- Job: holds two whip antennas upright behind the body of an outdoor cleaning robot.
- Datum: the outer face and top edge of the body's rear wall, 3 mm aluminium sheet that is welded and painted.
- Antennas: 40 mm apart, seats 13 mm below the wall's top edge. Each is 12 mm across at its foot and 103 mm high, with a 6.35 mm threaded shank 10 mm long and a nut 8 mm across flats. A 3 mm lead leaves downward.
- The lid's edge hangs 23 mm out from the wall, 10 mm below its top edge. The antennas must pass it.
- Load: a sleeve or strap catching a whip, say 20 N at its tip.
- Rain, dust and strong sun.
- 400 a year.

An angle of 3 mm 5052 does this with one laser-cut blank and one bend, and it welds to the wall.

The lid decides the depth. Its edge is 23 mm out and an antenna's foot has a radius of 6 mm, so holes 31 mm from the wall leave 2 mm between them. The shelf runs on to 44 mm, and its outer corners are rounded to 8 mm because people pass them. A leg 24 mm high lies on the wall and gives the weld its length.

The rail is 72 mm long, which leaves 16 mm beyond each antenna's centre. Its holes are 6.5 mm for the 6.35 mm shanks, and 3 mm of sheet leaves thread enough for the nut. A coat of paint 0.08 mm thick would narrow the holes by 0.16 mm and take up all their play, so they must be plugged while the body is painted. A pull of 20 N at 103 mm is 2.1 N m. On a section of 72 × 3 mm that makes 19 MPa, far below the sheet's yield.

The model, in CadQuery:

```python
"""Whip rail. y = 0 is the wall's outer face; z = 0 is the top of the shelf, 13 mm below the wall's top edge."""

import cadquery as cq

TUB_Y = 276
WALL = 3
WHIP_X = (-123, -83, 83, 123)
WHIP_Y = 307
SMA_HOLE = 6.5
RAIL_LENGTH = 72
RAIL_DEPTH = 44
RAIL_LEG = 24
RAIL_X = sum(WHIP_X[2:]) / 2


def bent(leg, depth, thickness):
    """The section of a sheet that is bent once, with an inside radius of one thickness."""
    return (
        cq.Workplane("YZ")
        .moveTo(0, -leg)
        .vLineTo(-2 * thickness)
        .tangentArcPoint((2 * thickness, 2 * thickness))
        .hLineTo(depth)
        .vLineTo(-thickness)
        .hLineTo(2 * thickness)
        .tangentArcPoint((-thickness, -thickness))
        .vLineTo(-leg)
        .close()
    )


def make_whip_rail():
    return (
        bent(RAIL_LEG, RAIL_DEPTH, WALL)
        .extrude(RAIL_LENGTH / 2, both=True)
        .edges("|Z")
        .edges(">Y")
        .fillet(8)
        .faces(">Z")
        .workplane(origin=(0, 0, 0))
        .pushPoints([(x - RAIL_X, WHIP_Y - TUB_Y) for x in WHIP_X[2:]])
        .hole(SMA_HOLE, WALL)
    )


result = make_whip_rail()
```
